Inside a welding robot's elbow, a 200 W motor turns the forearm through a toothed belt. This part holds the motor and lets a fitter tension the belt. Datum: forearm axis and motor face.

- Motor: 60 mm square, 1.2 kg, pilot Ø50, four clearance holes for M4 on Ø70. Its axis is level with the forearm axis, 45 mm to one side; its body extends 98 mm back from the face.
- Belt: 20.5 mm ahead of the face; its working pull peaks at 86 N.
- Housing floor: milled, 39 mm below the axes. Two M6 threads, 8 mm to the motor's side of the forearm axis, 14 and 30 mm behind the face.
- Adjustment: ±2 mm across the axis.
- Cables run along the forearm axis and need 10 mm all round.
- Reached only from above. 400 a year.

An angle does it: a foot on the floor and an upright for the motor. Cut by laser from 4 mm steel and bent once, it needs no tooling, and 4 mm is enough to tap M4 for the motor's screws.

The motor lies above the foot with 5 mm to spare. Its side is 15 mm from the forearm axis, so the two M6 screws at 8 mm stand beside it, where a key reaches them from above. Their slots run across the axis and are 4 mm longer than wide, which gives the ±2 mm.

The upright is 62 mm wide and begins 14 mm from the forearm axis. Only the foot goes further, so the cables pass freely. A 50.2 mm hole centres the motor's pilot. Zinc plating protects the steel and leaves the sliding face thin and even.

CAD program (build123d, mm):

```python
"""Bracket of the motor that turns the forearm (joint J4).

x runs forward, to the belt, and the motor's face is at x = 86. y runs from the forearm axis to the motor's side. z = 0 is the housing floor, 39 below the axes.
"""

import math
from typing import NamedTuple
from build123d import *

X, Y, Z = Vector(1, 0, 0), Vector(0, 1, 0), Vector(0, 0, 1)
CUT = Mode.SUBTRACT
PITCH = {3: 0.5, 4: 0.7, 5: 0.8, 6: 1, 8: 1.25, 10: 1.5, 12: 1.75}  # metric coarse
CLEAR = {3: 3.4, 4: 4.5, 5: 5.5, 6: 6.6, 8: 9, 10: 11, 12: 14}  # clearance holes


def polar(r, angle):
    return r * math.cos(math.radians(angle)), r * math.sin(math.radians(angle))


def ring(pcd, count, start=0):
    return [polar(pcd / 2, start + 360 * k / count) for k in range(count)]


def seat(way, x=0, y=0, z=0):
    """A face that looks along way."""
    return Plane(origin=(x, y, z), x_dir=Y if abs(way.X) > 0.99 else X, z_dir=way)


def side(y):
    """The side view (x, z) at y; it looks toward -y."""
    return seat(-Y, y=y)


class Holes(NamedTuple):
    """A pattern of holes in a face. kind: drill, blind, ream, tap or tap through. sink: (diameter, depth) of a counterbore, or (diameter, 0) of a countersink."""
    face: Plane
    spots: list
    d: float
    depth: float
    kind: str = "drill"
    sink: tuple = None
    pitch: float = None
    point: float = 0.18  # depth of the drill's cone, in diameters

    @property
    def lead(self):
        return self.pitch or PITCH[self.d]

    @property
    def core(self):
        return round(self.d - self.lead + 0.001, 1)

    @property
    def drill_depth(self):
        return self.depth + {"tap": 2.5 * self.lead if self.kind == "tap" else 0, "ream": 1}.get(self.kind, 0)

    def places(self, lift=0):
        return [self.face.location * Pos(x, y, lift) for x, y in self.spots]


class Bent(NamedTuple):
    """Sheet seen along its bends: the corners of its middle line, its thickness and inner radius."""
    line: list
    t: float
    r: float


class Servo(NamedTuple):
    """An AC servo motor with brake and encoder: flange, shaft and the lengths of its three sections."""
    frame: float
    pilot: float
    pcd: float
    screw: int
    flange: float
    shaft: float
    reach: float
    key: float
    stator: float
    brake: float
    encoder: float
    plug: float


RISE = 105  # height of the forearm's axis in the elbow, where the floor is at 66
SERVO_200 = Servo(60, 50, 70, 4, 7, 11, 25, 0, 52, 26, 20, 10)
BELT_PITCH = 3
J4_BELT = (24, 48, 67, 9)
J4_FLOOR = seat(Z, z=66)
J4_BRACKET_SPOTS = [(56, 8), (72, 8)]
J4_MOTOR_X = 86
SLIDE = 2
J4_BRACKET = Bent([(46, 2), (J4_MOTOR_X + 2, 2), (J4_MOTOR_X + 2, 70)], 4, 4)


def corners(points, closed=True):
    """Edges along points (x, y) or (x, y, corner radius)."""
    spots, ends = [Vector(*p[:2]) for p in points], []
    for k, p in enumerate(spots):
        if len(points[k]) < 3 or not points[k][2]:
            ends.append((p, None, p))
            continue
        a, b, r = (spots[k - 1] - p).normalized(), (spots[(k + 1) % len(spots)] - p).normalized(), points[k][2]
        half = math.acos(a.dot(b)) / 2
        ends.append((p + a * (r / math.tan(half)), p + (a + b).normalized() * (r / math.sin(half) - r), p + b * (r / math.tan(half))))
    edges = []
    for k, (first, middle, last) in enumerate(ends):
        if middle is not None:
            edges.append(Edge.make_three_point_arc(first, middle, last))
        if (closed or k < len(ends) - 1) and (last - ends[(k + 1) % len(ends)][0]).length > 1e-6:
            edges.append(Edge.make_line(last, ends[(k + 1) % len(ends)][0]))
    return edges


def outline(points):
    face = Face(Wire(corners(points)))
    return face if face.normal_at().Z > 0 else -face


def oblong(x0, x1, y0, y1, r=0):
    return outline([(x0, y0, r), (x1, y0, r), (x1, y1, r), (x0, y1, r)])


def square(w, h, r=0):
    return oblong(-w / 2, w / 2, -h / 2, h / 2, r)


def disc(d, x=0, y=0):
    return Face(Wire.make_circle(d / 2, Plane(origin=(x, y, 0))))


def pad(face, shape, height, mode=Mode.ADD):
    """Extrudes a flat shape from a face, outward (or inward, if height is negative)."""
    return extrude(face * shape, amount=abs(height), dir=face.z_dir * math.copysign(1, height), mode=mode)


def drill(*patterns):
    tools = []
    for h in patterns:
        r, deep = h.d / 2, h.drill_depth
        if h.kind == "tap":
            wall = [(r, -h.depth), (h.core / 2, -h.depth), (h.core / 2, -deep), (0, -deep - h.point * h.core)]
        elif h.kind in ("ream", "blind"):
            wall = [(r, -deep), (0, -deep - h.point * h.d)]
        else:
            wall = [(r, -deep - 1), (0, -deep - 1)]
        mouth = [(r, 1)]
        if h.sink:
            big, low = h.sink[0] / 2, -h.sink[1]
            mouth = [(big, 1), (big, low), (r, low or r - big)]
        tool = Solid.revolve(Plane.XZ * outline([(0, 1), *mouth, *wall]), 360, Axis.Z)
        tools += [place * tool for place in h.places()]
    add(tools, mode=CUT)


def band(bent):
    """The section of a bent sheet."""
    line, sides = [Vector(*p) for p in bent.line], []
    ways = [(b - a).normalized() for a, b in zip(line, line[1:])]
    for hand in (1, -1):
        points = []
        for k, p in enumerate(line):
            a, b = ways[max(k - 1, 0)], ways[min(k, len(ways) - 1)]
            q = p + Z.cross(a + b) * (hand * bent.t / 2 / (1 + a.dot(b)))
            bend = a.cross(b).Z
            points.append((q.X, q.Y, 0 if abs(bend) < 1e-6 else bent.r + bent.t * (bend * hand < 0)))
        sides += points[::hand]
    return outline(sides)


def belt_centres(belt):
    """The distance between the axes at which an endless belt is tight."""
    r1, r2 = (n * BELT_PITCH / (2 * math.pi) for n in belt[:2])
    c = belt[2] * BELT_PITCH / 2
    for _ in range(12):
        a = math.asin((r1 - r2) / c)
        c = (belt[2] * BELT_PITCH - r1 * (math.pi + 2 * a) - r2 * (math.pi - 2 * a)) / (2 * math.cos(a))
    return c


J4_MOTOR_Y = belt_centres(J4_BELT)


def punch(plane, spots, d):
    """Holes through the sheet that lies next to a plane."""
    for x, y in spots:
        pad(plane.offset(-7), disc(d, x, y), 14, CUT)


def slots(plane, spots, d, angle=0):
    for x, y in spots:
        pad(plane.offset(-7), Pos(x, y) * Rot(0, 0, angle) * square(d + 2 * SLIDE, d, d / 2), 14, CUT)


J4_UPRIGHT = seat(X, J4_MOTOR_X + J4_BRACKET.t, J4_MOTOR_Y, RISE - J4_FLOOR.origin.Z)
J4_MOTOR_THREADS = Holes(J4_UPRIGHT, ring(SERVO_200.pcd, 4, 45), SERVO_200.screw, J4_BRACKET.t, "tap through")
J4_BRACKET_Y = (-1, J4_MOTOR_Y - 31, J4_MOTOR_Y + 31)  # edge of the foot, and both edges of the upright

(near, inner, far), t = J4_BRACKET_Y, J4_BRACKET.t
with BuildPart() as bracket:
    pad(side(far), band(J4_BRACKET), far - near)
    pad(Plane.XY, oblong(J4_MOTOR_X - 2 * t, J4_MOTOR_X + 2 * t, near - 1, inner), RISE, CUT)
    punch(J4_UPRIGHT, [(0, 0)], SERVO_200.pilot + 0.2)
    drill(J4_MOTOR_THREADS)
    slots(Plane.XY, J4_BRACKET_SPOTS, CLEAR[6], 90)

result = bracket.part
```
